A square steel tube, 40 mm across with a 2 mm wall, crosses under the cabinet roof and carries its middle. Give each end of it a fixing to the side wall.

Take as datum the bolt line on the wall's inner face, at the tube's centre plane. Two M8 bolts come through the wall 34 mm either side; their nuts, with 18 mm flanges, go on your side. The wall is flat from 22 mm below the bolt line to its top edge, 21 mm above. The tube's centre is 3.5 mm above the line.

Snow and the roof's weight put 1.3 kN down on each end. Outdoors, under the roof. We need 400 a year.

The fixing is a flat plate welded across the tube's end. Each of the two bolts takes 0.65 kN, which on 3 mm of S235 is 650 / (8 × 3) = 27 MPa in bearing, so 3 mm is ample.

The height is 42 mm: level with the wall's top edge, and 1 mm short of where the wall's flat ends below. The tube rises 2.5 mm above the plate, so the weld runs down both sides and underneath.

The width is 96 mm, which leaves 14 mm from each bolt to the plate's end. Between a nut's flange and the tube's side there are 5 mm for the weld. The holes are 9 mm, to let the tube find its place between the walls.

It is laser-cut with 3 mm corners and painted together with the tube.

The model, in CadQuery:

```python
"""Beam end."""

import cadquery as cq

BEAM_BOLT_Y = (-34, 34)
BEAM_END = 3

plate = (
    cq.Workplane("XZ")
    .rect(96, 42)
    .extrude(-BEAM_END)
    .edges("|Y")
    .fillet(3)
)
plate = (
    plate.union(cq.Workplane("XZ"))
    if False
    else plate.cut(
        cq.Workplane("XZ")
        .pushPoints([(x, 0) for x in BEAM_BOLT_Y])
        .circle(9 / 2)
        .extrude(-BEAM_END)
    )
)

result = plate
```
